- Nose pod that gives a drone its helicopter look and covers the battery's front end. It pulls off forward by hand, without tools.
- Datum: x from the centreline, y rearward from the front motor line, z from the floor.
- Slides onto the battery tray's nose: 28 mm wide, z = 81 to 90, front face at y = -44. Behind y = -33 the tray widens evenly, to 53 mm at y = -4.
- Two posts at x = ±8.5, z = 85.5 run forward from the nose's front face to y = -58.5. Each holds a rubber grommet, made for a 5.6 mm hole in a 1.5 mm wall, on its neck from y = -50 to -54.5.
- Covers the front edges of the side frames from about z = 87 up. The frames are 59 mm wide over their outer faces and start at y = -8.
- Goes round the main plate, z = 149.5 to 153.5, whose front edge is at y = 12 to 16.
- Above that plate it ends ahead of the block between the arms, which stands on the plate from y = 18.4 rearward.
- A separate dark windscreen, 1 mm thick, is bonded in flush.
- Outdoors; 100 a year.

A vacuum-formed shell would be cheap, but its inner wall and guide would be extra pieces to bond in line. Printed in PA12 powder, the shell, wall and guide are one piece, with no mould to pay for at 100 a year.

The skin is 1.2 mm thick and 74 mm across at its widest, which leaves about 6 mm a side over the frames. A 1.5 mm bulkhead at y = -52 holds the two grommets.

The pilot cannot see the posts while fitting the pod, so a funnel on the bulkhead finds the tray's nose first. It has 0.4 mm of play all round, and its mouth flares by 5 mm. It is on the nose before the posts reach the grommets.

The rim is notched 0.4 mm clear above and below the main plate. A ledge round the windscreen's opening lies 1.05 mm under the skin, so the pane sits flush on its glue. Panel seams are 0.3 mm deep and leave 0.9 mm of wall.

The part in CadQuery (millimetres):

```python
"""Canopy."""

from math import cos, hypot, radians, sin
import cadquery as cq

ARM_Z = 162.5
SLEEVE_H = 16
WASHER_T = 1
PLATE_T = 4
PLATE_GAP = SLEEVE_H + 2 * WASHER_T
MAIN_TOP = ARM_Z - PLATE_GAP / 2
MAIN_Z = MAIN_TOP - PLATE_T
TRAY_Z = 81
TRAY_H = 9
TRAY_NOSE_Y = -44
TRAY_NOSE_HALF = 14
CANOPY = [(-139.5, 1.5, 82.5, 85.5, 84, 2, 2), (-138, 7, 80, 90, 84, 2, 2), (-134, 12, 77, 96, 84, 2, 2), (-127, 16, 75.5, 103.5, 84.5, 2, 2.1),
          (-115, 21, 73.5, 117, 86, 2, 2.3), (-100, 25.5, 72.5, 129.5, 89, 1.9, 2.5), (-70, 32, 71, 146.5, 96, 1.8, 2.8), (-40, 35, 70.5, 156.5, 100, 2.1, 3.2),
          (-10, 36.5, 71.5, 162, 104, 2.7, 3.7), (20, 37, 73, 166, 108, 3.4, 3.9), (56, 37, 75, 168, 112, 3.6, 3.9)]
CANOPY_WALL, PANE_T, LEDGE_W = 1.2, 1, 2.5
CANOPY_RIM = [(-12, 60), (-11.5, 76), (-3, 92), (4, 101), (22, 112), (48, 143), (51, MAIN_Z - 0.4), (11, MAIN_Z - 0.4), (11, MAIN_TOP + 0.4), (18, MAIN_TOP + 0.4), (18, 180)]
CANOPY_VENT = [(-11, 150.5), (-11, 144.5), (6, 150.5)]
WINDSCREEN = [(-145, 99), (-126, 100), (-109, 104), (-84, 112), (-69, 120), (-44, 138), (-26, 153), (-15, 158.7), (-9, 162.2), (-5, 168)]
SEAM_W, SEAM_DEPTH, SEAM_Y, BEAD_DROP, BEAD_TO = 0.6, 0.3, -69, 2, -100  # panel seams: down the middle, across, along the chine, and under the windscreen
CHINE = [(-138, 82), (-122, 84.5), (-104, 88), (-76, 94), (-31, 99), (9, 105), (24, 108)]
BELLY_SLIT = (-69, 75.2, 24, 1.6)  # y, z, length, height
POST_X = 8.5
POST_Z = 85.5
POST_L = 6
GUIDE_PLAY, GUIDE_WALL, GUIDE_L, GUIDE_FLARE = 0.4, 1, 17.5, (7.5, 5)  # the funnel that centres the canopy on the tray's nose
GROMMET_NECK = 5.6
GROMMET_L = 4.5
BULKHEAD_T = 1.5
GROMMET_Y = TRAY_NOSE_Y - POST_L - GROMMET_L / 2
ON_FLOOR = (True, True, False)
SIDES = (-1, 1)


def both(x, y):
    return [(side * x, y) for side in SIDES]


def polar(radius, angle):
    return radius * cos(radians(angle)), radius * sin(radians(angle))


def even_rows(rows, count=26):
    """Rows at even steps, on curves that pass through the given ones and never overshoot them."""
    steps = [hypot(b[0] - a[0], b[1] - a[1], b[3] - a[3]) ** 0.7 for a, b in zip(rows, rows[1:])]
    rates = [[(v - u) / h for u, v in zip(a, b)] for a, b, h in zip(rows, rows[1:], steps)]
    slopes = [rates[0], *([2 * p * q / (p + q) if p * q > 0 else 0 for p, q in zip(a, b)] for a, b in zip(rates, rates[1:])), rates[-1]]
    out = []
    for i in range(count):
        s, k = i * sum(steps) / (count - 1), 0
        while k < len(steps) - 1 and s > steps[k]:
            s, k = s - steps[k], k + 1
        t, h = s / steps[k], steps[k]
        out.append([(1 + 2 * t) * (1 - t) ** 2 * a + t * (1 - t) ** 2 * h * p + t * t * (3 - 2 * t) * b + t * t * (t - 1) * h * q for a, b, p, q in zip(rows[k], rows[k + 1], slopes[k], slopes[k + 1])])
    return out


def pod_section(y, half, bottom, top, mid, above, below):
    """Two superellipse halves that meet on the widest line."""
    edges = []
    for high, power in ((top - mid, above), (bottom - mid, below)):
        points = []
        for c, s in (polar(1, 15 * k) for k in range(13)):
            reach = (abs(c) ** power + abs(s) ** power) ** (1 / power)
            points.append(cq.Vector(half * c / reach, y, mid + high * s / reach))
        tangents = [cq.Vector(0, 0, way * high * radians(15)) for way in (1, -1)]
        edges.append(cq.Edge.makeSpline(points, tangents, parameters=list(range(13)), scale=False))
    return cq.Wire.assembleEdges(edges)


def pod(depth):
    """The canopy's solid body, depth under its skin."""
    rows, inner = even_rows(CANOPY), []
    for k, (y, half, bottom, top, *rest) in enumerate(rows):
        a, b = rows[max(k - 1, 0)], rows[min(k + 1, len(rows) - 1)]
        flare = [way * (b[i] - a[i]) / (b[0] - a[0]) for i, way in ((1, 1), (2, -1), (3, 1))]
        step = depth * flare[0] / hypot(1, flare[0])
        side, under, over = (f * step - depth * hypot(1, f) for f in flare)
        inner.append((y + step, half + side, bottom - under, top + over, *rest))
    return cq.Workplane(obj=cq.Solid.makeLoft([pod_section(*row) for row in inner[bool(depth):]]))


def windscreen_zone(margin):
    """All that lies above the windscreen's edge, moved out by margin."""
    edge = cq.Edge.makeSpline([cq.Vector(0, y, z) for y, z in WINDSCREEN])
    points = [edge.positionAt(k / 32) + edge.tangentAt(k / 32).cross(cq.Vector(1, 0, 0)) * margin for k in range(33)]
    return (
        cq.Workplane("YZ")
        .spline([(p.y, p.z) for p in points])
        .lineTo(points[-1].y, 190)
        .lineTo(points[0].y, 190)
        .close()
        .extrude(50)
        .mirror("YZ", union=True)
    )


def middle_seam():
    return (
        cq.Workplane("XY")
        .box(SEAM_W, WINDSCREEN[-2][0] - CHINE[0][0], 190, centered=(True, False, False))
        .translate((0, CHINE[0][0], 0))
        .cut(pod(SEAM_DEPTH))
    )


def flank_seams():
    """The cutters of the seam across, the chine, and the line that sets off the windscreen's bead."""
    across_seam = (
        cq.Workplane("XY")
        .box(100, SEAM_W, 190, centered=ON_FLOOR)
        .translate((0, SEAM_Y, 0))
        .cut(windscreen_zone(0.5))
    )
    lower, upper = ([(y, z + side * SEAM_W / 2) for y, z in CHINE] for side in SIDES)
    chine = (
        cq.Workplane("YZ")
        .spline(lower)
        .lineTo(*upper[-1])
        .spline(upper[::-1])
        .close()
        .extrude(50)
        .mirror("YZ", union=True)
    )
    bead = (
        windscreen_zone(BEAD_DROP + SEAM_W / 2)
        .cut(windscreen_zone(BEAD_DROP - SEAM_W / 2))
        .intersect(cq.Workplane("XY").box(200, 100, 400).translate((0, BEAD_TO - 50, 0)))
    )
    core = pod(SEAM_DEPTH)
    return [cutter.cut(core) for cutter in (across_seam, chine, bead)]


def nose_guide():
    """A funnel on the bulkhead: it is on the tray's nose before the posts reach the grommets."""
    lofts = []
    for wall in (GUIDE_WALL, 0):
        sections = []
        for y, flare in ((0, 0), (GUIDE_L, 0), (GUIDE_L + GUIDE_FLARE[0], GUIDE_FLARE[1])):
            room = GUIDE_PLAY + wall + flare
            section = cq.Workplane("XZ", origin=(0, GROMMET_Y + y, TRAY_Z + TRAY_H / 2)).rect(2 * (TRAY_NOSE_HALF + room), TRAY_H + 2 * room)
            sections.append(section.val())
        lofts.append(cq.Workplane(obj=cq.Solid.makeLoft(sections, True)))
    outside, inside = lofts
    return outside.cut(inside)


seams, guide = [middle_seam(), *flank_seams()], nose_guide()
ledge = (
    pod(PANE_T + 0.05)
    .intersect(windscreen_zone(1.5).cut(windscreen_zone(-LEDGE_W)))
    .cut(pod(2 * CANOPY_WALL - 0.2))
)
opening = windscreen_zone(0)
bulkhead = (
    cq.Workplane("XZ", origin=(0, GROMMET_Y + BULKHEAD_T / 2, 0))
    .moveTo(0, POST_Z + 6 - 30 / 2)
    .rect(80, 30)
    .pushPoints(both(POST_X, POST_Z))
    .circle(GROMMET_NECK / 2)
    .extrude(BULKHEAD_T)
    .intersect(pod(PANE_T))
)
cutouts = (
    cq.Workplane("YZ", origin=(-50, 0, 0))
    .polyline([*CANOPY_RIM, (70, 180), (70, 60)])
    .close()
    .polyline(CANOPY_VENT)
    .close()
    .moveTo(*BELLY_SLIT[:2])
    .slot2D(*BELLY_SLIT[2:])
    .extrude(100)
)
part = pod(0).cut(pod(CANOPY_WALL)).cut(cutouts).cut(opening)
for seam in seams:
    part = part.cut(seam)

result = part.union(ledge).union(bulkhead).union(guide)
```
